A lift motor drives its screw through a toothed belt, and the belt is tensioned by shifting the motor. You are designing the piece between the motor's gearbox and the mast's flat top.

Datum: the gearbox's axis on that top; x along the belt.
- The top has M8 threads at x ±44, y ±46, and for the gearbox a slot with fully round ends, 104 mm long along x and 94 mm wide.
- The gearbox hangs below: 90 mm body, 60 mm pilot 3 mm high, four M6 threads 14 mm deep on a 75 mm circle. Its shaft collar of 26 mm points up.
- The pulley's underside is 25 mm above the datum. Nothing may touch it.
- Two M6 jack screws push along x, at y ±40, 6 mm above the datum, from the belt's side.

Allow at least 3 mm of movement each way. The belt pulls with 0.9 kN, and gearbox and motor weigh about 10 kg. 20 a year.

Under the pulley there are 25 mm, and M8 cap heads take 8 of them. A 12 mm plate leaves 5 mm free and puts its edge squarely before the jack screws, whose axes are 6 mm up.

The plate is 128 x 124 mm, so it rests on at least 8 mm of the mast's top all round the opening, even when fully shifted. Four slots, 17 x 9 mm, let it move 4 mm each way. The jack screws hold the belt's pull directly; the M8 screws only clamp.

The gearbox's pilot sits in a 60 mm recess, 3.5 mm deep, in the underside. Its M6 screws are countersunk from above, which keeps their heads out of the pulley's way. A 34 mm hole clears the shaft's collar.

With such small loads S235 is enough. The plate is laser-cut, and only the recess and the countersinks need machining. It is zinc plated, since paint would scrape off where it slides.

The part in build123d (millimetres):

```python
"""Motor slide."""

import math
from build123d import *

CLEAR = {3: 3.4, 4: 4.5, 5: 5.5, 6: 6.6, 8: 9, 10: 11, 12: 13.5}  # ISO 273, medium
SUNK_HEAD = 2.24  # ISO 10642: head over thread
LEAD_IN = 0.5  # chamfer at the mouth of every seat
GEAR_90 = (90, 60, 75, 6, 20)
SLIDE, SLIDE_SCREWS = (128, 124, 12), (88, 92)
BELOW = (Align.CENTER, Align.CENTER, Align.MAX)
CUT = Mode.SUBTRACT


def grid(dx, dy, nx=2, ny=2, at=(0, 0)):
    return [(at[0] + dx * (i - (nx - 1) / 2), at[1] + dy * (j - (ny - 1) / 2)) for i in range(nx) for j in range(ny)]


def circle(pcd, count, start=0, at=(0, 0)):
    turns = [math.radians(start + 360 * k / count) for k in range(count)]
    return [(at[0] + pcd / 2 * math.cos(t), at[1] + pcd / 2 * math.sin(t)) for t in turns]


def holes(d, *points):
    """Round holes in the open sketch. At a thread's major diameter they are tapped."""
    with Locations(*points):
        Circle(d / 2, mode=CUT)


def mouths(way, points):
    """Places on a face that looks along way."""
    return [Plane(origin=p, z_dir=way).location for p in points]


def bores(d, depth, way, points):
    with Locations(*mouths(way, points)):
        Cylinder(d / 2, depth, align=BELOW, mode=CUT)


def lead_in(d, way, points):
    with Locations(*mouths(way, points)):
        Cone(d / 2 - LEAD_IN, d / 2 + LEAD_IN, 2 * LEAD_IN, align=BELOW, mode=CUT)


def seats(d, depth, way, points):
    """Bores that locate something."""
    bores(d, depth, way, points)
    lead_in(d, way, points)


def sunk(m, depth, way, points, below=0):
    """Clearance holes for countersunk screws, whose heads lie so far below the face."""
    mouth = SUNK_HEAD * m / 2 + below
    bores(CLEAR[m], depth, way, points)
    with Locations(*mouths(way, points)):
        Cone(m / 2, mouth, mouth - m / 2, align=BELOW, mode=CUT)


def at_z(z, points):
    return [(x, y, z) for x, y in points]


UP = (0, 0, 1)
DOWN = (0, 0, -1)

w, h, t = SLIDE
with BuildPart() as slide:
    with BuildSketch():
        RectangleRounded(w, h, 8)
        holes(34, (0, 0))
        with Locations(*grid(*SLIDE_SCREWS)):
            SlotOverall(CLEAR[8] + 8, CLEAR[8], mode=CUT)  # the belt is tightened along these
    extrude(amount=t)
    seats(GEAR_90[1], 3.5, DOWN, [(0, 0, 0)])
    sunk(6, t, UP, at_z(t, circle(GEAR_90[2], 4, 45)))

result = slide.part
```
